The torch on our welding robot lies in a half-round seat and needs a cap to hold it down. Datum: the torch's axis, with z up; mm.

- **Torch:** Ø32 neck, 23 long between two collars; leave 0.5 free at each end.
- **Seat below:** 52 wide, its top face at z −0.5, with two M5 threads 13 deep at y ±21, level with the neck's middle. A dowel there already stops the torch from turning and sliding.

The wire's tip is 240 ahead of the neck's middle and 119 below the torch's axis, and can be pressed with 80 N in any direction. The cap must pull the neck down firmly without bottoming on the seat. Welders open it with one hex key, in gloves, and it gets hot and spattered. Nothing limits the height. We fit one per robot, 1,000 a year.

Sawing this from 60 × 25 flat bar leaves only the seat and the sides to mill and two holes to drill. The bar is 6061-T6, cut 22 mm long to fit between the torch's collars and milled to 52 mm wide like the seat below.

The cap starts 0.5 mm above the torch's axis, so 1 mm stays open to the seat and the screws always load the torch. It is 25 mm thick, which leaves 9.5 mm of metal over the neck to keep it from bowing.

The 80 N at the tip have a lever of up to 268 mm and tilt the neck with 21 N m. Both screws stand over the middle of the 22 mm grip, so the neck would tip over the seat's end, 11 mm away. Holding it down takes about 2 kN, or 1 kN a screw, easy for M5. The 5.5 mm holes at ±21 lie midway between neck and edge, with 2.25 mm of wall each side. The heads stand on top, where a key reaches them.

The part in CadQuery (millimetres):

```python
"""Torch clamp. x runs along the torch toward its tip, z up; the torch's axis lies at z = 145 and the neck's middle at x = 197."""

import cadquery as cq

CLEAR = {3: 3.4, 4: 4.5, 5: 5.5, 6: 6.6, 8: 9, 10: 11, 12: 13, 16: 18}
TORCH_Z, TORCH_SEAT, CLAMP_X, BRACKET_HALF, CLAMP_GAP, CLAMP_CAP = 145, 32, (186, 208), 26, 0.5, 25.5
CLAMP_SCREWS = [(sum(CLAMP_X) / 2, y) for y in (-21, 21)]

torch_seat = (
    cq.Workplane("YZ", origin=(CLAMP_X[1], 0, TORCH_Z))
    .circle(TORCH_SEAT / 2)
    .extrude(-23)
)

cap = (
    cq.Workplane("XY", origin=(sum(CLAMP_X) / 2, 0, TORCH_Z + CLAMP_GAP))
    .box(CLAMP_X[1] - CLAMP_X[0], 2 * BRACKET_HALF, CLAMP_CAP - CLAMP_GAP, centered=(True, True, False))
    .cut(torch_seat)
    .faces(">Z")
    .workplane(origin=(0, 0, 0))
    .pushPoints(CLAMP_SCREWS)
    .hole(CLEAR[5])
)

result = cap
```
